- Holds an infrared LED under a spinning code disc, keeps dust off the disc and supports the encoder's board.
- Datum: z = 0 at 4.2 mm above the bracket's face, z toward the board, motor axis.
- Bracket face at z = -4.2, board at z = 8, 55 mm across. Three M2.5 screws pass at radius 23.5, at 30°, 150° and 270°; two 2 mm dowels there at 120° and 300°.
- Disc 38 mm across, z = 4.8 to 5.8, on a 19 mm hub.
- Bearing plate: 27 mm bore, z = -4 to -2.5, with 5 mm screw heads up to z = -0.4 at radius 23.5, 90°, 210° and 330°.
- Shielded bearing under the plate: face at z = -4, inner ring 20.4 mm outside, turning with the hub.
- LED: 4.7 mm can, 4.2 high, with a 5.4 mm rim at z = 0, at radius 16, 0°. Its 0.45 mm legs, 2.54 apart, rise at radius 23.5 into blind-fitted board sockets.
- About 90 °C; 50,000 a year.

I make it one injection moulding in glass-filled PBT, which stays stiff at 90 °C and replaces three spacers, a dust ring and an LED mount.

A ring 43.6 mm outside with a 1.5 mm wall runs from the floor to the board, 1.3 mm clear of the disc. Below the floor a 26 mm skirt enters the plate's 27 mm bore, so dust from outside the skirt must turn a corner to reach the glass. The bearing's grease leaves round the 20.4 mm inner ring, inside the skirt, and would have a straight way up past the hub if the floor's hole were as wide as the skirt's 23 mm bore. So that hole is 20 mm, which covers the bearing's gap by 0.2 mm all round and leaves 0.5 mm round the hub. Three hollow feet carry the screws' clamping straight from board to bracket.

The LED goes in from below until its rim stops on the floor. Glue keeps it there, as the hole is 0.04 mm wider than the can. Its boss ends at 3.8 mm, 1 mm short of the disc. The legs then rise through a 7 mm tall guide whose holes narrow from 1.6 to 1 mm, so they meet sockets that nobody can see. Two lugs with 2.2 mm holes drop over the dowels.

CAD program (FreeCAD, mm):

```python
"""LED holder. Dust ring on three feet, with two lugs for the dowels and a guide for the LED's legs. Its origin is under its floor, where the mould parts."""

from math import cos, radians, sin, tan
import FreeCAD as App
import Part
from FreeCAD import Vector

REAR_BEARING = (15, 32, 9, 20.4)
REAR_BEARING_Z = 78
REAR_BEARING_END = REAR_BEARING_Z + REAR_BEARING[2]
PLATE_NIP = 0.2  # how far the bearing stands above the bracket's face
WEB_Z = REAR_BEARING_END - PLATE_NIP
ENCODER_SCREW_R, ENCODER_SCREW_A, ENCODER_BOSS_D = 23.5, 30, 6.5
READER_DOWEL_A = 120
TRACK_R = 16
HOLDER_FLOOR_Z, HOLDER_WALL, HOLDER_D, HOLDER_SKIRT_D, HOLDER_SKIRT_L = 91, 1.5, 43.6, 26, 3.3
HOLDER_BORE = 20  # the floor's hole: less than the bearing's inner ring, to stop its grease, and 0.5 clear of the hub
HOLDER_LUG_D, HOLDER_LUG_T, HOLDER_LUG_HOLE = 5, 2, 2.2
LED_D = 4.7
LED_BOSS_H = 3.8
LED_LEG_PITCH = 2.54
LED_LEG_R = 23.5
LEG_GUIDE, LEG_FUNNEL = (4.4, 6, 7), (1.6, 1)
BOARD_Z = 99
M25_CLEAR = 2.9


def polar(r, angle):
    return r * cos(radians(angle)), r * sin(radians(angle))


def slope(length, angle):
    return length * tan(radians(angle))


READER_DOWELS = [polar(ENCODER_SCREW_R, READER_DOWEL_A + 180 * k) for k in range(2)]


def half_section(points):
    """A face to revolve about Z, from (radius, z) points."""
    corners = [Vector(r, 0, z) for r, z in points]
    return Part.Face(Part.makePolygon(corners + corners[:1]))


def rounded_rectangle(centre, length, width, radius):
    """A wire parallel to XY, with its corners rounded."""
    arcs = []
    for k, (sx, sy) in enumerate([(1, 1), (-1, 1), (-1, -1), (1, -1)]):
        corner = centre + Vector(sx * (length / 2 - radius), sy * (width / 2 - radius), 0)
        arcs.append(Part.makeCircle(radius, corner, Vector(0, 0, 1), 90 * k, 90 * (k + 1)))
    edges = []
    for k, arc in enumerate(arcs):
        following = arcs[(k + 1) % 4]
        edges += [arc, Part.makeLine(arc.Vertexes[-1].Point, following.Vertexes[0].Point)]
    return Part.Wire(edges)


LED_LEGS = [(LED_LEG_R, side * LED_LEG_PITCH / 2) for side in (-1, 1)]


def leg_funnels():
    return [Part.makeCone(LEG_FUNNEL[0] / 2, LEG_FUNNEL[1] / 2, LEG_GUIDE[2], Vector(x, y, 0)) for x, y in LED_LEGS]


height, foot, r = BOARD_Z - HOLDER_FLOOR_Z, HOLDER_FLOOR_Z - WEB_Z, HOLDER_D / 2
spigot, lean = HOLDER_SKIRT_D / 2, slope(BOARD_Z - HOLDER_FLOOR_Z, 1)
opening, reach = spigot - HOLDER_WALL, HOLDER_SKIRT_L

ring = half_section([(opening, 0), (opening + 0.1, -reach), (spigot - 0.3, -reach), (spigot, 0.3 - reach), (spigot, 0), (r, 0), (r - lean, height),
                     (r - HOLDER_WALL + lean, height), (r - HOLDER_WALL, HOLDER_WALL + 0.4), (r - HOLDER_WALL - 0.4, HOLDER_WALL), (HOLDER_BORE / 2 + 0.05, HOLDER_WALL), (HOLDER_BORE / 2, 0)]).revolve(Vector(0, 0, 0), Vector(0, 0, 1), 360)
bodies, holes = [], []

for k in range(3):
    x, y = polar(ENCODER_SCREW_R, ENCODER_SCREW_A + 120 * k)
    floor, end = Vector(x, y, 0), Vector(x, y, -foot)
    bodies.append(Part.makeCone(ENCODER_BOSS_D / 2 - 0.3, ENCODER_BOSS_D / 2 - 0.3 - lean, height, floor))
    bodies.append(Part.makeCone(ENCODER_BOSS_D / 2 - 0.35, ENCODER_BOSS_D / 2 - 0.3, foot, end))
    holes.append(Part.makeCone(M25_CLEAR / 2, M25_CLEAR / 2 + lean / 2, height, floor))
    holes.append(Part.makeCone(M25_CLEAR / 2 + 0.05, M25_CLEAR / 2, foot, end))

for x, y in READER_DOWELS:
    bodies.append(Part.makeCylinder(HOLDER_LUG_D / 2, HOLDER_LUG_T, Vector(x, y, 0)))
    holes.append(Part.makeCone(HOLDER_LUG_HOLE / 2, HOLDER_LUG_HOLE / 2 + 0.05, HOLDER_LUG_T, Vector(x, y, 0)))

draft = slope(LEG_GUIDE[2], 1)
bodies.append(Part.makeLoft([
    rounded_rectangle(Vector(LED_LEG_R - 0.3, 0, 0), LEG_GUIDE[0], LEG_GUIDE[1], 0.6),
    rounded_rectangle(Vector(LED_LEG_R - 0.3, 0, LEG_GUIDE[2]), LEG_GUIDE[0] - 2 * draft, LEG_GUIDE[1] - 2 * draft, 0.6 - draft),
], True, True))
holes += leg_funnels()

led = Vector(TRACK_R, 0, 0)
bodies.append(Part.makeCone(LED_D / 2 + 1.3, LED_D / 2 + 1.2, LED_BOSS_H, led))
holes.append(Part.makeCone(LED_D / 2 + 0.02, LED_D / 2 + 0.06, LED_BOSS_H, led))

holder = ring.multiFuse(bodies).removeSplitter()
result = holder.cut(holes).removeSplitter()
Part.show(result)
```
